On a robot's elbow motor, the pinion has to sit some way out along the shaft. This part holds it there and turns with it, at up to 4,350 rpm. Distances are from the motor's flange.
- Shaft: Ø16, with a turning shoulder of Ø21 at 3 mm.
- The motor's stationary front face is also at 3 mm and starts at Ø21.1.
- The shaft's 5 mm key runs from 4 to 39 mm, and its top is 10 mm from the axis.
- The pinion's back face must lie at 27 mm. It has a Ø16 bore and a root diameter of 30.6 mm.
- An end screw clamps pinion and spacer with about 5 kN.
- The motor goes in through a Ø41 bore with these parts on it.
- Grease all round. 500 robots a year, one in each.

The difficulty is at the motor end, where the turning shoulder and the stationary face are flush and only 0.05 mm apart. A plain tube wide enough to support the pinion would rub. So the spacer bears with a Ø20 nose, inside the Ø21 shoulder. The nose is 2 mm long, and the Ø27 body stays that far off the motor.

The length is 27 − 3 = 24 mm. The bore is Ø16.1, since the shaft centres the pinion and the spacer need only slide on. A 5 mm keyway, 10.3 mm from the axis at its top, runs the whole length and clears the key. It cuts right through the nose but leaves about 3 mm of wall in the body.

The nose has about 100 mm² of face left, so 5 kN presses on it with 50 MPa. C45 carries that without hardening. I turn it, broach the keyway, and grind both ends parallel, so that the clamp doesn't tilt the pinion.

CAD program (FreeCAD, mm):

```python
"""Small pinion spacer."""

import FreeCAD as App
import Part
from FreeCAD import Vector

MOTOR_80 = dict(shaft=16, spacer=24, key=5)
SPACER_NOSE = 2


def keyway_top(motor):
    return motor["shaft"] / 2 + motor["key"] / 2 - 0.2  # DIN 6885


def keyway(motor, z0, z1):
    return Part.makeBox(keyway_top(motor), motor["key"], z1 - z0, Vector(0, -motor["key"] / 2, z0))


def pinion_spacer(motor):
    """From the shoulder of the motor's shaft to the pinion; only its nose bears, and the rest runs clear of the motor's face."""
    bore, nose, skin = motor["shaft"] / 2 + 0.05, motor["shaft"] / 2 + 2, motor["shaft"] / 2 + 5.5
    body = Part.makeCylinder(skin, motor["spacer"] - SPACER_NOSE, Vector(0, 0, SPACER_NOSE))
    body = body.fuse(Part.makeCylinder(nose, SPACER_NOSE))
    return body.cut(Part.makeCylinder(bore, motor["spacer"]))


motor = MOTOR_80

spacer = pinion_spacer(motor)
spacer = spacer.cut(keyway(motor, 0, motor["spacer"]))

result = spacer.removeSplitter()
Part.show(result)
```
